A dump body's floor is carried by cross ribs, and two hollow sills under the floor rest on the truck's frame. The sills' side walls interrupt every rib. This part carries the rib's force through the inside of a sill.

From the body's centre line:
- Sill walls: 19 plate, inner faces at 763.5 and 1,036.5.
- Floor: its underside is an arc of radius 21,000, lowest on the centre line.
- Ribs: 450 HB plate, 50.8 thick and 240 deep, ending at the walls' outer faces on both sides.
- Load: 290 t of rock on 16 rows of ribs, spread to 4,340 on each side.
- Rows: unevenly spaced along the floor's 8,490. Short of the tail, where the rock thins out, one row carries up to 800 of that length, under rock up to half as deep again as the average.
- Rock also drops onto the floor from a shovel.

4,800 a year.

An average row carries 178 kN, but the one with 800 of floor, under the deeper rock, carries up to 2,845 x 800/8,490 x 1.5 = 402 kN. About three quarters of it lies outside the sills: 152 kN a side, with its middle some 1.64 m beyond the outer wall. That brings 250 kN m to this piece. A section of 50.8 x 240 alone sees 250e6/488,000 = 512 MPa at rest, before the floor plate helps.

Mild structural plate this thick yields at 335 MPa or less and would have nothing left for a shovel's last bucket; 450 HB plate yields at some three times that. I use the ribs' own 450 HB steel, thickness and depth, so that the force runs straight across the sill walls with no step. It is profile-cut and welded with preheat.

The piece fills the 273 between the walls. Its top edge follows the floor's arc, which rises 12 across that width; a square-cut top would leave a gap of that size to fill with weld. It is cut with 0.1 of root gap. The lower edge is straight and joins the ribs' lower edges on either side.

At 4,800 a year, one shape for every row and both sills keeps the cutting simple.

CAD program (CadQuery, mm):

```python
"""Sill diaphragm."""

import math
import cadquery as cq

T19 = 19.05
T51 = 50.8
SEAM = 0.1
RAIL_X, RAIL_W = 900, 305
RAIL_IN, RAIL_OUT = RAIL_X - RAIL_W / 2, RAIL_X + RAIL_W / 2
PIVOT_PLAY = 3
FLOOR_R = 21000
RIB_DEPTH = 240
RIB_T = T51
SILL_X = (RAIL_IN - PIVOT_PLAY, RAIL_OUT + PIVOT_PLAY)


def floor_at(x, out=0):
    return (x, FLOOR_R - math.sqrt((FLOOR_R + out) ** 2 - x * x))


# Carries each rib through the sill.
x0, x1 = SILL_X[0] + T19, SILL_X[1] - T19
result = (
    cq.Workplane("XY")
    .moveTo(*floor_at(x0, SEAM))
    .threePointArc(floor_at((x0 + x1) / 2, SEAM), floor_at(x1, SEAM))
    .lineTo(*floor_at(x1, RIB_DEPTH))
    .lineTo(*floor_at(x0, RIB_DEPTH))
    .close()
    .extrude(RIB_T)
)
```
